When a cable is earthed in our switchgear, its current reaches the steel tank through one post per switch. Design that post: four per unit, 480 a year.

It stands on the inner face of the tank's front wall. Its axis is parallel to the switch shaft and 120 mm from it. A copper earth bar lies on its free end; the bar's near face is 104 mm from the wall. The bar is 10 mm thick and 30 mm wide there, with a 13.5 mm hole for an M12 bolt whose conical washer is 29 mm across. The bolt reaches 22 mm beyond the bar.

Fault current can be 12.5 kA. The joint must keep conducting for the unit's life, because the tank is welded shut and nobody can clean it. The rest of the tank is painted.

Mind the stop ring of the switch's drive: it has a radius of 100 mm round the shaft and moves a little in rubber.

A contact that can never be cleaned must not depend on paint or plating. Stainless 304 stays bare without rusting, so the post's end face only has to be kept free of the tank's paint. It is turned from round bar and welded to the wall, which gives a metal path into the tank.

The diameter is 32 mm. That supports the 30 mm bar across its width and lies under the whole 29 mm washer. It also leaves 4 mm to the stop ring.

Stainless conducts poorly, so I checked its heating at the tapped end, where 691 mm² remain. 12.5 kA makes 18 A/mm², and 18.1² x 10¹² x 0.72 x 10⁻⁶ / (7900 x 500) gives about 60 K for each second of fault.

The length of 104 mm brings the end face to the bar. The M12 thread is blind and 30 mm deep, so the bolt's 22 mm clamp the bar before they meet the bottom.

The part in build123d (millimetres):

```python
"""Earth post. Round bar; it stands on the wall at z = 0, and only its free end is tapped."""

from build123d import *

PITCH = {3: 0.5, 4: 0.7, 5: 0.8, 6: 1, 8: 1.25, 10: 1.5, 12: 1.75}
EDGE = 0.5
TAP_DEPTH = 2.5
TAP_RUN_OUT = 3
PLATE = 6
INDEX_Z = 100
LEVER_T = 10
INDEX_BACK = INDEX_Z + LEVER_T
EARTH_POST_D = 32


def turned(*profile, spots=(Location(),), mode=Mode.ADD):
    """Revolves a profile of (diameter, z), closed along the axis, at each spot."""
    corners = [(0, profile[0][1]), *[(d / 2, z) for d, z in profile], *([(0, profile[-1][1])] if profile[-1][0] else [])]
    with BuildPart() as body:
        with BuildSketch(Plane.XZ):
            Polygon(*corners, align=None)
        revolve()
    with Locations(*spots):
        add(body.part, mode=mode)


def chamfered(d, start, end, edge=EDGE):
    """The profile of a round with both edges broken; a negative edge gives a hole's."""
    return [(d - 2 * edge, start), (d, start + abs(edge)), (d, end - abs(edge)), (d - 2 * edge, end)]


def core_of(d, pitch):
    return round(d - pitch + 0.01, 1)


def blind_tap(d, z, way, depth=None, pitch=None):
    """A tapped hole on the axis from a face at z, with its chamfer, core hole and drill point."""
    depth, pitch = depth or TAP_DEPTH * d, pitch or PITCH[d]
    core, floor = core_of(d, pitch), depth + TAP_RUN_OUT * pitch
    turned(*[(size, z + way * deep) for size, deep in ((d + 2 * EDGE, 0), (d, EDGE), (d, depth), (core, depth), (core, floor), (0, floor + 0.3 * core))], mode=Mode.SUBTRACT)


d = EARTH_POST_D
length = INDEX_BACK - PLATE
tap = 12
foot_tap = 0

with BuildPart() as post:
    turned(*chamfered(d, 0, length))
    blind_tap(tap, length, -1)
    if foot_tap:
        blind_tap(foot_tap, 0, 1)

result = post.part
```
